When a player puts a horn down, its lowest point meets the floor. A thin brass guard, 0.5 mm thick and 18 mm wide, already covers the tube there. This part sits along the middle of the guard and takes the wear in its place.

Seen from the side, the guard's underside is an arc of about 108 mm radius, with its lowest point as datum; the part may reach 50 mm along it either way. The horn weighs about 2.6 kg, so 26 N rests on the part, and it gets dragged over stone and concrete. It may lower the horn by 6 mm at most. 600 a year.

Wear calls for solid metal rather than more thin sheet. I cut a curved strip from 4 mm brass plate by laser, with the plate standing on edge, so one flat cut gives both the fit to the guard and the running edge. No bending is needed.

The root follows the guard's arc for about 74 mm with 0.03 mm of clearance along its middle, and soft solder holds it. That is some 300 mm² of joint for 26 N. The root is flat across and the guard is round, with a radius of about 17.5 mm, so the gap opens to about 0.15 mm at the rib's sides. Soft solder still fills that. The rib stands 4 mm high, all of which can wear before the guard is touched.

Both ends slope, so the crest is about 67 mm long. A dragged horn then rides over a joint in the paving instead of catching on a square end. At 4 mm wide the rib is a wearing edge and no stand: the horn won't balance on it.

CAD program (CadQuery, mm):

```python
"""Guard rib. Y points up and Z runs across the guard, whose lowest point lies at about X 5, Y -1, Z 2."""

from functools import cache
from itertools import accumulate, pairwise
from math import dist
import cadquery as cq

WALL = 0.5
GAP = 0.1
FRONT = (0, -1, 0)

BRANCH_JOINT, BRANCH_AXIS = cq.Vector(116, 0, 230.5), cq.Vector(0.04, 0, 1).normalized()
BRANCH_D, BRANCH_FERRULE_L = 18.6, 26
BELL_JOINT, BELL_AXIS, BELL_D = cq.Vector(150.5, 0, 177), cq.Vector(0.1, 0, 1).normalized(), 47
BOW = (((*(BRANCH_JOINT + BRANCH_AXIS * BRANCH_FERRULE_L).toTuple(), BRANCH_D), (116.5, 0, 307, 18.7), (107, 0, 352.5, 19), (75, 0, 389, 19.8), (37.5, 0, 399, 21.1),
        (1.5, 0, 385, 22.4), (-28, 0, 348.5, 23.8), (-46, 0, 293, 25.9), (-54, 0, 218, 28.1), (-52, 0, 150.5, 29.8), (-42, 0, 84.5, 31.1), (-13.5, 0, 42, 32),
        (35.5, 0, 22, 33.6), (87, 0, 32.5, 36.7), (123, 0, 71, 39.9), (143, 0, 130.5, 43.4), (*BELL_JOINT.toTuple(), BELL_D)),
       (BRANCH_AXIS.toTuple(), BELL_AXIS.toTuple()), FRONT)
GUARD_ORIGIN = (42, 0, 5)
RIB_SPAN, RIB_H, RIB_T = (617, 679), 4, 4


@cache
def spine(body):
    """A tapered tube's centre line, and its diameter over its length."""
    rows, headings = body[:2]
    lengths = [0, *accumulate(dist(a[:3], b[:3]) for a, b in pairwise(rows))]
    return (cq.Edge.makeSpline([cq.Vector(*r[:3]) for r in rows], [cq.Vector(*h) for h in headings], parameters=lengths, scale=False),
            cq.Edge.makeSpline([cq.Vector(s, r[3], 0) for s, r in zip(lengths, rows)]))


def seat(body, s, height):
    """The point at a height over a tapered tube's outer side, s along the tube."""
    line, girth = spine(body)
    t = s / line.Length()
    outward = line.tangentAt(t).cross(cq.Vector(*body[2])).normalized()
    return line.positionAt(t) + outward * (girth.positionAt(t).y / 2 + GAP + height)


def crest(height, inset):
    ends = RIB_SPAN[0] + inset, RIB_SPAN[1] - inset
    points = [seat(BOW, ends[0] + (ends[1] - ends[0]) * k / 4, WALL + height) - cq.Vector(*GUARD_ORIGIN) for k in range(5)]
    return [(p.x, p.z) for p in points]


root, top = crest(0.03, 0), crest(RIB_H, 4)
rib = (
    cq.Workplane("XY")
    .spline(root)
    .lineTo(*top[-1])
    .spline(top[::-1])
    .close()
    .extrude(RIB_T)
)

result = rib
```
